In each pole of a 38 kV vacuum breaker, current passes from a flexible connector to the lower contact arm. Design the conductor that joins them. It carries 2000 A without a fan, at 2.5 A/mm² at most.

Heights count from the arm's axis. Three parts sit on the rear face:
- the arm, 55 mm across, with an M16 thread in its end;
- an aluminium support, with two M12 bolts 190 mm up and 38 mm apart;
- a bracket, bolted from behind by two M10 bolts 45 mm up and 40 mm apart. It carries the pole's lower end on a post.

The connector, 70 mm wide, lies on the front face under the same M12 bolts and ends 210 mm up. The support leaves 78 mm of width. The bracket's foot lies 48 mm below the axis. We need 450 a year.

All four neighbours meet two parallel faces, so a flat bar is enough: 70 x 16 mm and 240 mm long, sawn from copper ETP.

The full section carries 2000/1120 = 1.8 A/mm². The tightest place that carries the whole current is the section through the two M10 holes. There (70 - 20) x 16 = 800 mm² carries 2.5 A/mm², which is the limit, so a thinner bar of this width won't do.

The width matches the connector and leaves 4 mm on each side inside the support. The bar runs 30 mm below the arm's axis. The arm's whole end therefore bears on copper, and 18 mm remains above the bracket's foot.

The M10 holes are tapped, so the bracket needs no nuts on the front. The M12 and M16 bolts pass through plain holes. The bar is silvered, because bare copper oxidises and its joints would then run hotter. The corners are rounded to 10 mm to keep points off a live part.

The model, in build123d:

```python
"""Terminal bar. The arm's axis lies at z = 690, and the bar's rear face at y = 590."""

from math import dist
from build123d import *

def about(middle, width):
    return (middle - width / 2, middle + width / 2)


def both(*points):
    """The points and their mirror images in the first coordinate."""
    return [(hand * u, v) for u, v in points for hand in HANDS]


O, HANDS = (0, 0), (1, -1)
CLEAR = {3: 3.4, 4: 4.5, 5: 5.5, 6: 6.6, 8: 9, 10: 11, 12: 13.5, 16: 17.5}
ARM_Z = (690, 1300)
ARM_Y = 590
POST_BOLTS = both((20, 735))
TERMINAL_BOLTS = both((19, 880))
CUT = Mode.SUBTRACT
WAYS = {"X": (1, 0, 0), "Y": (0, 1, 0), "Z": (0, 0, 1)}


def across(axis, start):
    return {"X": Plane.YZ.offset(start), "Y": Plane.XZ.offset(-start), "Z": Plane.XY.offset(start)}[axis]


def outline(points):
    """A face through corners (u, v) or (u, v, radius)."""
    if sum(a[0] * b[1] - b[0] * a[1] for a, b in zip(points, [*points[1:], points[0]])) < 0:
        points = points[::-1]
    with BuildSketch(mode=Mode.PRIVATE) as sketch:
        Polygon(*[p[:2] for p in points], align=None)
        for radius in sorted({p[2] for p in points if len(p) > 2}):
            fillet([v for v in sketch.vertices() if any(p[2:] == (radius,) and dist(p[:2], (v.X, v.Y)) < 1e-4 for p in points)], radius)
    return sketch.sketch


def plate(axis, span, shape, mode=Mode.ADD):
    """An outline or a sketch, extruded along the axis over span."""
    face = outline(shape) if isinstance(shape, list) else shape
    extrude(across(axis, min(span)) * face, abs(span[1] - span[0]), dir=WAYS[axis], mode=mode)


def rectangle(u, v, radius=0):
    return [(a, b, radius) if radius else (a, b) for a, b in ((u[0], v[0]), (u[1], v[0]), (u[1], v[1]), (u[0], v[1]))]


def rounds(axis, span, d, *centres, mode=Mode.ADD):
    with BuildSketch(mode=Mode.PRIVATE) as sketch:
        with Locations(*(centres or [O])):
            Circle(d / 2)
    plate(axis, span, sketch.sketch, mode)


def holes(axis, span, d, *centres):
    rounds(axis, span, d, *centres, mode=CUT)


span = (ARM_Y - 16, ARM_Y)
with BuildPart() as piece:
    plate("Y", span, rectangle(about(0, 70), (ARM_Z[0] - 30, 900), 10))
    holes("Y", span, CLEAR[12], *TERMINAL_BOLTS)
    holes("Y", span, CLEAR[16], (0, ARM_Z[0]))
    holes("Y", span, 10, *POST_BOLTS)

result = piece.part
```
